- Needed: the back half of a closed right fist for a toy robot, 100,000 a year. The fist carries nothing and doesn't move.
- Datum: the seam with the palm half, on the forearm's centreline; y runs from the elbow axis toward the fingers, x away from the thumb (mm).
- The forearm's end wall lies from y 71.4 to 73. Its opening is 17.3 × 17.2, and the forearm closes round the wrist in two halves. Inside, the hand may use the room down to y 66 and 14 to each side in x.
- The palm half brings a screw tube, 7.9 across, at (0, 85). It stands 1.2 past the seam, has a 5.6 socket, and takes a 2.6 × 8 tapping screw from the palm side, whose head sits 1.8 behind the seam.
- A child may pull or push the fist with 20 N at y 103.

The forearm closes round the wrist, so a flange can hold the hand without a screw of its own. The wrist is 17 mm square. Inside the end wall it carries a flange 25 mm wide and 2.2 mm thick, which overlaps the opening by almost 4 mm on each side and takes the 20 N pull. The flange reaches y 71.1 and the palm's base y 73.1, which leaves 0.4 mm round the end wall. With the flange 0.4 mm short of the wall and the base 1 mm off its outside, the fist would slide 1.4 mm and rock. I ask the palm half's designer for the same: a flange from y 68.9 to 71.1, and the palm's base at y 73.1.

The screw comes from the palm, which leaves the visible back clean. This half has a 5.4 mm boss with a 2.1 mm pilot, ending at the seam, where it centres in the palm's socket. The screw bites 8 − 1.8 = 6.2 mm.

The knuckles are four chamfered blocks, 10 mm wide at 9.6 mm pitch, so they merge into one shell. They stand 1 mm above the palm's 15 mm depth. The thumb is shallower, at 7 mm.

I mould it in ABS with 1.6 mm walls. Between the fingers, past the palm, four separate rooms would leave solid webs of 9.6 − (10 − 2 × 1.6) = 2.8 mm at the seam and more above, which cool slowly and sink. One more room cores them out from the seam, and leaves 1.6 mm under the grooves and 1.7 to 2.1 mm behind the notches between the fingertips. Each fingertip slopes back faster than the finger's sides. A room stepped for the sides would thin the wall behind the tip's two chamfers, to 1.3 mm at the lower and 0.9 mm at the upper, so the room is stepped for the tip and keeps 1.6 mm there. That thickens the wall to 2.1 mm along the upper side edges of the fingers. Elsewhere the inside follows the outside with 0.8 mm corner radii, and all faces draw away from the seam.

The model, in build123d:

```python
"""Right hand back."""

import cmath
import functools
import math
from build123d import *

LIMB_WALL = 1.6
DRAFT, RIB_DRAFT, PIN_DRAFT = (math.tan(math.radians(a)) for a in (1.2, 0.7, 0.6))
CORNER_R = 0.8
FIT = 0.1
PILOT_D = 2.1
CLEAR_D = 2.9
BOSS_D, WELL_D, WELL_WALL, WELL_FLOOR, SPIGOT = 5.4, 5.5, 1.2, 1.8, 1.2
FOREARM_ROWS = [(15.8, -21, 21, 15.5, 16.5, 0.92), (24, -23, 23, 18, 18.8, 0.86), (36, -25, 25, 20, 20.6, 0.78), (50, -26.8, 26.8, 21.4, 21.8, 0.7),
                (62, -27.5, 27.5, 21.8, 22.2, 0.65), (73, -27, 27, 21.3, 21.7, 0.63)]
WRIST, WRIST_FLANGE = (17, 17), 25
PALM, PALM_OUT, PALM_IN, FINGER_W, FINGER_Y, FINGER_IN = [(13, 73.1), (20, 82, 8), (20, 102)], 15, 11, 10, (93, 113), 21
THUMB, HAND_SCREW = [(-12, 80, 3), (-25, 84, 6), (-25, 104, 4), (-14, 104, 4)], (0, 85)


def both(half):
    """A symmetric outline from its right half."""
    return [*half, *((-p[0], *p[1:]) for p in half[::-1] if p[0])]


def oblong(x0, x1, y0, y1, radius=0):
    return [(x0, y0, radius), (x1, y0, radius), (x1, y1, radius), (x0, y1, radius)]


def around(at, width, height, radius=0):
    return oblong(at[0] - width / 2, at[0] + width / 2, at[1] - height / 2, at[1] + height / 2, radius)


def outline(corners, inset=0.0, step=0.0, z=0.0, lean=0.0):
    """A closed wire through corners (x, y, radius, share), moved in by inset and by each edge's share of step, on a plane at z that rises by lean along Y."""
    corners = [(*c, *(0, 1)[len(c) - 2:]) for c in corners]
    spots = [complex(c[0], c[1] * math.hypot(1, lean)) for c in corners]
    ways = [(b - a) / abs(b - a) for a, b in zip(spots, spots[1:] + spots[:1])]
    hand = math.copysign(1, sum((a.conjugate() * b).imag for a, b in zip(spots, spots[1:] + spots[:1])))
    plane = Plane((0, 0, z), x_dir=(1, 0, 0), z_dir=(0, -lean, 1))
    place = lambda p: plane.from_local_coords((p.real, p.imag))
    runs = []
    for k, corner in enumerate(corners):
        u, v, before, after = ways[k - 1], ways[k], inset + step * corners[k - 1][3], inset + step * corner[3]
        bend = cmath.phase(v / u)
        tip = spots[k] + hand * (before * v - after * u) / math.sin(bend) if abs(bend) > 1e-6 else spots[k] + hand * 1j * u * after
        radius = corner[2] and max(corner[2] - max(before, after) * hand * math.copysign(1, bend), 0.4)
        cut = radius * math.tan(abs(bend) / 2)
        middle = tip + (v - u) / abs(v - u) * radius * (1 / math.cos(bend / 2) - 1) if radius else tip
        runs.append([place(p) for p in (tip - u * cut, middle, tip + v * cut)])
    edges = []
    for run, following, corner in zip(runs, runs[1:] + runs[:1], corners):
        edges += [Edge.make_three_point_arc(*run)] if corner[2] else []
        edges.append(Edge.make_line(run[2], following[0]))
    return Wire(edges)


def ruled(wires):
    """A solid through outlines of the same corners, with flat faces wherever their edges allow."""
    faces = [Face(wires[0]), Face(wires[-1])]
    for low, high in zip(wires, wires[1:]):
        for a, b in zip(low.edges(), high.edges()):
            p, q, r, s = a @ 0, a @ 1, b @ 1, b @ 0
            flat = a.geom_type == GeomType.LINE and abs((q - p).cross(s - p).normalized().dot(r - p)) < 1e-7
            faces.append(Face(Wire.make_polygon([p, q, r, s])) if flat else Face.make_surface_from_curves(a, b))
    return Solid(Shell(faces))


def prism(corners, z0, z1, inset=0.0, draft=DRAFT):
    """An outline drawn from z0 to z1, where it is narrower by its draft."""
    if not draft:
        return Solid.extrude(Face(outline(corners, inset, z=z0)), (0, 0, z1 - z0))
    return ruled([outline(corners, inset, z=z0), outline(corners, inset + draft * abs(z1 - z0), z=z1)])


def faceted(corners, levels, side=1, inset=0.0):
    """A chamfered body on one side of the seam, through levels (height, step, lean). With inset: the room in it, which reaches past the seam."""
    levels = [(*level, 0)[:3] for level in levels]
    normals = [complex(b[0] - a[0], b[1] - a[1]) for a, b in zip(levels, levels[1:])]
    normals = [n / abs(n) for n in normals] + [1j]
    mitres = [1 + (1j / inset if inset else 0)] + [(a + b) / (1 + (a * b.conjugate()).real) for a, b in zip(normals, normals[1:])]
    levels = [(z - inset * m.imag, step - inset * (1 - m.real), lean) for (z, step, lean), m in zip(levels, mitres)]
    if len(levels) > 2 and levels[-1][0] - levels[-2][0] < 0.3:  # a small chamfer has no counterpart inside
        levels[-2:] = [(levels[-1][0], *levels[-2][1:])]
    levels[1] = (levels[1][0], max(levels[1][1], RIB_DRAFT * (levels[1][0] - levels[0][0])), levels[1][2])
    return ruled([outline(corners, inset, step, side * z, side * lean) for z, step, lean in levels])


def turned(profile, at=(0, 0), side=1):
    """A round body from its half section (radius, z)."""
    face = Face(Wire.make_polygon([(r, 0, side * z) for r, z in profile]))
    return Solid.revolve(face, 360, Axis.Z).moved(Location((*at, 0), (0, 0, 37)))


def post(at, diameter, z0, z1, draft=RIB_DRAFT):
    """A round post that has its diameter at z0 and widens toward z1."""
    return turned([(0, z0), (diameter / 2, z0), (diameter / 2 + draft * abs(z1 - z0), z1), (0, z1)], at)


def seam(side, lean=0.0):
    return Plane((0, 0, 0), x_dir=(1, 0, 0), z_dir=(0, -lean * side, side))


def well_tube(at, meet, side, reach=42):
    """The sunk tube of a screw that enters from this side; its floor lies on the other half's boss at the level meet."""
    return post(at, WELL_D + 2 * WELL_WALL, meet - side * SPIGOT, side * reach)


def well_bore(at, meet, side, reach=45):
    """What is cut from that tube: the socket for the boss, the screw's clearance and the well."""
    socket, level = BOSS_D / 2 + FIT, side * meet
    top = WELL_D / 2 + RIB_DRAFT * (reach - level - WELL_FLOOR)
    return turned([(0, level - SPIGOT - 0.1), (socket + 0.2, level - SPIGOT - 0.1), (socket, level - SPIGOT + 0.3), (socket, level), (CLEAR_D / 2, level),
                   (CLEAR_D / 2, level + WELL_FLOOR), (WELL_D / 2, level + WELL_FLOOR), (top, reach), (0, reach)], at, side)


def boss(at, tip, side, diameter=BOSS_D, bore=PILOT_D, reach=42):
    """A hollow boss with a lead-in, from its tip to the wall on this side."""
    level, lead = side * tip, min(0.3, (diameter - bore) / 8)
    root = [(diameter / 2 + RIB_DRAFT * (reach - level), reach), (bore / 2 - PIN_DRAFT * (reach - level), reach)]
    return turned([(bore / 2, level + lead), (bore / 2 + lead, level), (diameter / 2, level), *root], at, side)


def screwed(screws, side, well_side):
    """The wells or the bosses of one half."""
    return [(well_tube if side == well_side else boss)(at, meet, side) for at, meet in screws]


def hollow(room, fittings, side, lean=0.0):
    """Shells the part in hand: takes the room out but for its ribs and bosses, which may stand past the seam."""
    add(room.cut(*fittings) if fittings else room, mode=Mode.SUBTRACT)
    plane = seam(side, lean)
    tips = [f.split(plane, Keep.BOTTOM) for f in fittings if min(plane.to_local_coords(Vector(v)).Z for v in f.vertices()) < -0.01]
    if tips:
        add(tips)


def drill_wells(screws, side, well_side):
    if side == well_side:
        add([well_bore(at, meet, side) for at, meet in screws], mode=Mode.SUBTRACT)


HAND_SCREWS = [(HAND_SCREW, 0)]


def hand_parts(side, inset=0.0):
    """Palm, wrist, fingers and thumb of half a fist: X away from the thumb, Y along the forearm, side 1 its back."""
    end = FOREARM_ROWS[-1][0]
    deep, reach = (PALM_OUT, PALM_OUT + 1) if side > 0 else (PALM_IN, FINGER_IN)
    parts = [faceted(oblong(-WRIST[1] / 2, WRIST[1] / 2, end - 4, end + 6), [(0, 0), (WRIST[0] / 2, 0.1)], side, inset)]
    for k in range(4):
        finger = around(((k - 1.5) * (FINGER_W - 0.4), sum(FINGER_Y) / 2), FINGER_W, FINGER_Y[1] - FINGER_Y[0] - abs(k - 1.8))
        tip = [(*c[:2], 4.2 if c[1] > FINGER_Y[0] + 5 else 0, 1 if j == 2 else 0.27) for j, c in enumerate(finger)]
        parts.append(faceted(tip, [(0, 0), (reach - 5, 0.78), (reach - 1.2, 3.38), (reach, 6.76)], side, inset))  # the tip's own steps, so that the room keeps its wall there
    if inset:  # opens the fingers' rooms to each other, under the grooves
        parts.append(faceted(oblong(-15, 15, FINGER_Y[0] + 1.5, FINGER_Y[1] - 3.6), [(0, 0), (0.95 * (reach - 5), 1)], side, inset))
    parts.append(faceted(THUMB, [(0, 0), (4, 0.1), (7, 2.4)] if side > 0 else [(0, 0), (FINGER_IN - 5, 0.3), (FINGER_IN - 2, 2.6)], side, inset))
    return [faceted(both(PALM), [(0, 0), (deep - 4, 0.25), (deep, 3.5)], side, inset), *parts]


def hand_body(side, inset=0.0):
    palm, *parts = hand_parts(side, inset)
    return palm.fuse(*parts)


def hand_room(side):
    """Smaller rooms, grown by the radius of their corners."""
    palm, *parts = (part.offset_3d([], CORNER_R) for part in hand_parts(side, LIMB_WALL + CORNER_R))
    return palm.fuse(*parts)


def hand_half(side):
    flange = FOREARM_ROWS[-1][0] - LIMB_WALL - 0.3  # the forearm's end wall leans toward it by its draft
    with BuildPart() as half:
        add(hand_body(side))
        add(prism(oblong(-WRIST_FLANGE / 2, WRIST_FLANGE / 2, flange - 2.2, flange), 0, side * (WRIST[0] / 2 - 0.5), draft=RIB_DRAFT))
        hollow(hand_room(side), screwed(HAND_SCREWS, side, -1), side)
        drill_wells(HAND_SCREWS, side, -1)
    return half.part


@functools.cache
def make_right_hand_back():
    return hand_half(1)


result = make_right_hand_back()
```
